A robot's rear caster must yield upward over steps in the deck; this arm carries it. 3,000 a year. Datum: the caster's swivel axis, with z from the deck and x across the robot.

- Caster: top plate 39 square at z 48, four M4 on 30 × 30, screwed from below.
- Pivot: 6 mm shoulder screw with a 50 mm shoulder, at x −60, z 59, through a fixed block 45.4 wide and 12 thick that rises from below to z 65.5.
- Spring: 14 mm outside, pressing down at x 40 round a fixed upright M6 post.
- Down stop: a 10 mm nut on that post, its top at z 48.
- Up stop: an 11 mm rubber ring on the post, after 3° of travel.
- Load: up to 50 N at the caster, from any side.
- Dry, indoors.

The arm needs two pivot ears 50 mm apart over the outside and a flat seat for caster, spring and nut. A channel gives all three from one blank: 2 mm S235, laser-cut and bent twice.

The web lies at z 48 to 50, and the flanges rise to z 66. Inside they leave 46 mm, so the 45.4 mm block has 0.3 mm on each side. Round the pivot the web is cut away, because the block stands up through it.

With 50 N at the caster, between pivot and spring, the bending moment is 50 × 60 × 40 / 100 = 1.2 Nm. The channel's section modulus is about 340 mm³, so the stress is near 4 MPa. The flanges are there for the pivot's height more than for strength.

A sideways push of 50 N at the deck weighs more. At worst one ear, 14 mm high, takes it all at the pivot, 13 mm from the web's edge: 50 × 13 / 9.3 mm³ = 70 MPa. The push also rocks the arm, which loads each ear up or down with 50 × 59 / 48 = 61 N and adds 61 × 13 / 65 mm³ = 12 MPa. Together that is about 80 MPa, a third of the 235 MPa at which S235 yields, so the ears hold.

The post passes through a 7.5 mm hole. Over 3° the web moves about 0.4 mm along x there, inside the 0.75 mm of radial room. The caster's screws end in nuts pressed into 5.4 mm holes.

CAD program (CadQuery, mm):

```python
"""Caster arm."""

import cadquery as cq

CASTER_H = 48
CASTER_HOLES = [(x, y) for x in (-15, 15) for y in (-15, 15)]
SWING_X = -60
SWING_Z = 59
SWING_W = 50
SWING_T = 2
SPRING_X = 40
SPRING_THREAD = 6

CLINCH = {3: (4.2, 6.3, 1.5), 4: (5.4, 7.9, 2), 5: (6.4, 8.7, 2)}  # self-clinching nuts: hole, body, height

t, top = SWING_T, SWING_Z + 7

# side view of the arm
side = (
    cq.Workplane("XZ")
    .workplane(offset=-SWING_W)
    .polyline([
        (SWING_X - 7, CASTER_H + 2 * t),
        (SWING_X + 13, CASTER_H + 2 * t),
        (SWING_X + 13, CASTER_H),
        (SPRING_X + 12, CASTER_H),
        (SPRING_X + 12, top),
        (SWING_X - 7, top),
    ])
    .close()
    .extrude(2 * SWING_W)
    .edges("|Y and <X").fillet(6)
    .edges("|Y and >X and >Z").fillet(4)
)

# bent sheet; the inside radius is one thickness
inside = (
    cq.Workplane("XY", origin=(0, 0, CASTER_H + t))
    .box(160, SWING_W - 2 * t, top - CASTER_H, centered=(True, True, False))
    .edges("|X and <Z").fillet(t)
)
arm = (
    cq.Workplane("XY", origin=(0, 0, CASTER_H))
    .box(160, SWING_W, top - CASTER_H, centered=(True, True, False))
    .edges("|X and <Z").fillet(2 * t)
    .cut(inside)
    .intersect(side)
)

swing_hole = cq.Workplane("XZ", origin=(SWING_X, 0, SWING_Z)).circle(3).extrude(SWING_W, both=True)
caster_holes = (
    cq.Workplane("XY", origin=(0, 0, CASTER_H))
    .pushPoints(CASTER_HOLES)
    .circle(CLINCH[4][0] / 2)
    .extrude(t)
)
spring_hole = (
    cq.Workplane("XY", origin=(SPRING_X, 0, CASTER_H))
    .circle(SPRING_THREAD / 2 + 0.75)
    .extrude(t)
)

result = arm.cut(swing_hole).cut(caster_holes).cut(spring_hole)
```
